This housing closes the open right side of a robot's column and carries two supply blocks. Datum: the turning axis at floor level; x forward, y left, z up, in mm.

- It stands on a round deck, radius 400, at z 464. Three M8 screws come from below at (−130, −290), (60, −290) and (182, −226).
- The column's side lies at y −88.
- A round gear housing, radius 240, rises inside it to z 540.
- A counterbalance cylinder swings above, between y −93 and −183, never below z 644. Its pressure gauge reaches y −221.
- The link arm's hub sweeps a 260 radius about x 410, z 865.
- On the right face, near y −310, a distributor needs M5 threads at x −310 and −166, z 686. An air valve needs them at x −142 and −78, z 625.

The blocks weigh under 1 kg together. Dusty hall, 400 a year.

The shape has to wrap round a gear housing, dip under a cylinder and rise again at the outer side. Folded sheet would need many welded seams, so I cast it in A356 in sand with one core. At 400 a year the pattern pays.

Walls are 10 mm, thinning to about 7 where the rear wall slopes in to the foot; the right wall's full 10 mm gives the M5 screws two diameters of thread. The shell is open below and toward the column, and its inner edge stops at y −91, 3 mm short of the column.

A trough with its floor at z 634 passes 10 mm under the cylinder. Outside it a cheek rises to cover the cylinder's flank; its inner face, at y −225 beside the gauge's lowest place, clears the gauge by nearly 4 mm. The front wall is notched to z 546 to clear the gear housing.

The faces draft 1.5° above a parting at z 566 and about 2° below it. Only the rear wall slopes more below the parting, up to 45° near its outer corner, so that the foot lands on the round deck. Only the foot, the gate stub and the holes are machined. Three bosses hold the M8 threads, 18 mm deep. Four 9 mm holes in the trough floor clamp the casting for milling.

The model, in build123d:

```python
"""Interface housing."""

import math
from dataclasses import dataclass, field
from build123d import *

DRAFT, STOCK, PRINT = 1.5, 4, 60  # draft angle, machining stock, length of core prints
PITCH = {3: 0.5, 4: 0.7, 5: 0.8, 6: 1, 8: 1.25, 10: 1.5, 12: 1.75, 16: 2, 20: 2.5, 24: 3}
TAP_DRILL = {3: 2.5, 4: 3.3, 5: 4.2, 6: 5, 8: 6.8, 10: 8.5, 12: 10.2, 16: 14, 20: 17.5, 24: 21}
FINE_PITCH = {10: 1, 12: 1.5, 16: 1.5, 22: 1.5}  # oil ports to ISO 9974-1
CLEAR = {3: 3.4, 4: 4.5, 5: 5.5, 6: 6.6, 8: 9, 10: 11, 12: 13.5, 16: 17.5, 20: 22, 24: 26}
DRILL_POINT = 140
COLUMN_FOOT = 440
COLUMN_DECK = 464
A1_MOTOR_FACE = 540
SIDES = {"+X": (1, 0, 0), "-X": (-1, 0, 0), "+Y": (0, 1, 0), "-Y": (0, -1, 0), "+Z": (0, 0, 1), "-Z": (0, 0, -1)}
CENTRE = ((0, 0),)


def grid(across, along):
    return [(u, v) for u in across for v in along]


def oblong(u0, u1, v0, v1, radius=0):
    return [(u0, v0, radius), (u1, v0, radius), (u1, v1, radius), (u0, v1, radius)]


def around(at, half_u, half_v, radius=0):
    return oblong(at[0] - half_u, at[0] + half_u, at[1] - half_v, at[1] + half_v, radius)


def point(side, level, at):
    """The point at that level on the side's axis; at gives its other two coordinates in the order x, y, z."""
    place = list(at[:2])
    place.insert("XYZ".index(side[1]), level)
    return Vector(*place)


def facing(side, level=0, at=(0, 0)):
    return Plane(point(side, level, at), (0, 1, 0) if side[1] == "X" else (1, 0, 0), SIDES[side])


def outline(corners, plane=Plane.XY):
    """A sketch through corners (u, v) or (u, v, radius)."""
    clockwise = sum(a[0] * b[1] - a[1] * b[0] for a, b in zip(corners, [*corners[1:], corners[0]])) < 0
    with BuildSketch(plane) as sketch:
        Polygon(*[c[:2] for c in (corners[::-1] if clockwise else corners)], align=None)
        for u, v, radius in (c for c in corners if len(c) > 2 and c[2]):
            fillet(sketch.vertices().sort_by_distance((u, v, 0))[0], radius)
    return sketch.sketch


def outline_on(side, level, corners):
    plane = facing(side, level)
    return outline([(*tuple(plane.to_local_coords(point(side, level, c)))[:2], *c[2:]) for c in corners], plane)


def prism(corners, start, end, axis="Z", mode=Mode.ADD):
    return extrude(outline_on("+" + axis, min(start, end), corners), abs(end - start), dir=SIDES["+" + axis], mode=mode)


def turned(profile, plane=Plane.XY, mode=Mode.ADD):
    """Revolves corners (radius, height) about the plane's normal."""
    return revolve(outline(profile, Plane(plane.origin, plane.x_dir, -plane.y_dir)), Axis(plane.origin, plane.z_dir), mode=mode)


def lean(height):
    return abs(height) * math.tan(math.radians(DRAFT))


@dataclass
class Pocket:
    """A milled pocket or flat within an outline. island: an outline that stays."""
    name: str
    side: str
    level: float
    corners: list
    depth: float = 0
    above: float = 0
    island: list = None
    frame: Location = field(default_factory=Location)

    def region(self):
        level = self.level - self.depth * sum(SIDES[self.side])
        floor = outline_on(self.side, level, self.corners)
        return floor - outline_on(self.side, level, self.island) if self.island else floor

    def cutters(self):
        return [self.frame * extrude(self.region(), self.depth + self.above, dir=SIDES[self.side], mode=Mode.PRIVATE)]


@dataclass
class Holes:
    """Drilled holes; kind "tap" (d is the thread, depth its length) or "ream". A through hole's depth is the wall's thickness."""
    name: str
    side: str
    level: float
    d: float
    depth: float
    at: tuple = CENTRE
    kind: str = "drill"
    through: bool = False
    frame: Location = field(default_factory=Location)
    angle: float = DRILL_POINT
    fine: bool = False

    def pitch(self):
        return (FINE_PITCH if self.fine else PITCH)[self.d]

    def drill(self):
        """Diameter and full depth of the drilled hole, and how deep the tap or reamer goes."""
        if self.kind == "tap":
            reach = self.depth + 2.5 * self.pitch() * self.through
            return self.d - self.pitch() if self.fine else TAP_DRILL[self.d], reach + 2 * self.pitch(), reach
        reach = self.depth + self.through
        return (round(self.d - 0.2, 1), reach + 0.5, reach) if self.kind == "ream" else (self.d, reach, reach)

    def cutters(self):
        d, deep, reach = self.drill()
        step = [(d / 2, reach), (d / 2, deep)] if deep > reach else []
        tip = deep + d / 2 / math.tan(math.radians(self.angle / 2))
        cutter = turned([(r, -z) for r, z in [(0, -0.5), (self.d / 2, -0.5), (self.d / 2, reach), *step, (0, tip)]], mode=Mode.PRIVATE)
        return [place * cutter for place in places(self)]


def places(feature, lift=0):
    """The mouth of each hole or seat, z pointing out of the piece."""
    return [feature.frame * facing(feature.side, feature.level, at).location * Pos(0, 0, lift) for at in feature.at]


def machine(features):
    """Cuts the faces and seats, then the holes."""
    for drilled in (False, True):
        if cutters := [cutter for feature in features if isinstance(feature, Holes) == drilled for cutter in feature.cutters()]:
            add(cutters, mode=Mode.SUBTRACT, clean=not drilled)


def draft_end(side, level, parting=0, reach=600):
    """Trims an end that lies along the pull to a shallow roof, so that the pattern draws."""
    way = sum(SIDES[side])
    roof = [(level - way * lean(reach), parting - reach), (level, parting), (level - way * lean(reach), parting + reach), (level + way * 99, parting + reach), (level + way * 99, parting - reach)]
    prism(roof, -2 * reach, 2 * reach, "Y" if side[1] == "X" else "X", Mode.SUBTRACT)


TABLE_TOP = A1_MOTOR_FACE + STOCK
INTERFACE_HOLES = Holes("interface housing", "-Z", COLUMN_FOOT, CLEAR[8], COLUMN_DECK - COLUMN_FOOT, [(-130, -290), (60, -290), (182, -226)], through=True)
COLUMN_SIDE = 88
HOUSING_WALL, HOUSING_EDGE, HOUSING_PARTING, TROUGH_FLOOR, CHEEK_BACK, INTERFACE_FACE = 10, 14, 566, 634, -228, -312
HOUSING_FOOT = [(-382, -56), (-256, -308, 50), (120, -308, 50), (210, -217, 30), (210, -56)]
HOUSING_WAIST = [(-386, -50), (-374, INTERFACE_FACE, 50), (122, INTERFACE_FACE, 50), (214, -219, 30), (214, -50)]
HOUSING_SIDE = [(-450, 380), (-450, 700), (-240, 742, 300), (134, 806, 24), (164, 734, 150), (250, 600), (250, 380)]
HOUSING_SLOPE = [(0, 380), (0, 900), (-170, 900), (-340, 706), (-340, 380)]
HOUSING_TROUGH = [(0, 380), (0, TROUGH_FLOOR - 3), (CHEEK_BACK + 4, TROUGH_FLOOR, 20), (CHEEK_BACK - 2, 880), (-340, 880), (-340, 380)]
BUS_BLOCK_AT, AIR_BLOCK_AT, HOUSING_GATE = (-238, 686), (-110, 625), -120
HOUSING_TAPS = Holes("turntable screws", "-Z", COLUMN_DECK, 8, 18, INTERFACE_HOLES.at, "tap")
INTERFACE = Pos(0, INTERFACE_FACE, HOUSING_PARTING) * Rot(90 - DRAFT, 0, 0) * Pos(0, -HOUSING_PARTING)  # the right wall, which leans by its draft
DISTRIBUTOR_TAPS = Holes("distributors", "+Z", 0, 5, HOUSING_WALL, [(at[0] + way * reach, at[1]) for at, reach in ((BUS_BLOCK_AT, 72), (AIR_BLOCK_AT, 32)) for way in (-1, 1)], "tap", True, INTERFACE)
HOUSING_CLAMPING = [Holes("clamping holes", "+Z", TROUGH_FLOOR, CLEAR[8], HOUSING_WALL + 4, grid((-240, 130), (-115, -195)), through=True)]
HOUSING_CUTS = [Pocket("joint face", "-Z", COLUMN_DECK, oblong(-390, 225, -320, -78, 11), above=STOCK + 1), HOUSING_TAPS,
                Pocket("gate stub", "-Z", HOUSING_PARTING + 11, around((HOUSING_GATE, INTERFACE_FACE - 11.4), 44, 12, 11), above=32)]  # milled flush


def is_ridge(part, edge):
    """Whether two faces meet at an angle along the edge."""
    first, second = (face.normal_at(edge @ 0.5) for face in part.faces() if edge in face.edges())
    return first.get_angle(second) > 5


def housing_body(inset=0):
    """The housing's outside, or with inset the room in it."""
    foot, waist = (offset(outline_on("+Z", level, corners), -inset, mode=Mode.PRIVATE) for level, corners in ((COLUMN_DECK - STOCK, HOUSING_FOOT), (HOUSING_PARTING, HOUSING_WAIST)))
    views = (("+Y", HOUSING_SIDE, False), ("+X", HOUSING_SLOPE, not inset), ("+X", HOUSING_TROUGH, True))
    with BuildPart() as body:
        loft([foot, waist], ruled=True)
        extrude(waist, 260, taper=DRAFT)
        for side, corners, rounded in views:
            extrude(offset(outline_on(side, -500, corners), -inset, mode=Mode.PRIVATE), 1000, dir=SIDES[side], mode=Mode.INTERSECT)
            if rounded:
                fillet([edge for edge in body.edges() if TROUGH_FLOOR - 19 < edge.center().Z < 834 and edge.center().Y < -60 and is_ridge(body.part, edge)], HOUSING_EDGE - inset)
    return body.part


def housing_skin():
    with BuildPart() as skin:
        add(housing_body())
        draft_end("+Y", -COLUMN_SIDE - 3, HOUSING_PARTING)
        prism([(-204, 440), (-198, TABLE_TOP + 2, 14), (-40, TABLE_TOP + 2), (-40, 440)], 190, 230, "X", Mode.SUBTRACT)  # clears the turntable's gear housing
    return skin.part


def housing_core():
    with BuildPart() as core:
        add(housing_body(HOUSING_WALL))
        extrude(core.faces().sort_by(Axis.Z)[0], PRINT / 2, taper=3)
        for at in HOUSING_TAPS.at:
            turned([(0, COLUMN_DECK - STOCK), (12, COLUMN_DECK - STOCK), (12, COLUMN_DECK + 30, 8), (0, COLUMN_DECK + 30)], facing("+Z", 0, at), Mode.SUBTRACT)
    return core.part


with BuildPart() as housing:
    add(housing_skin())
    add(housing_core(), mode=Mode.SUBTRACT)
    machine([*HOUSING_CUTS, *HOUSING_CLAMPING, DISTRIBUTOR_TAPS])

result = housing.part
```
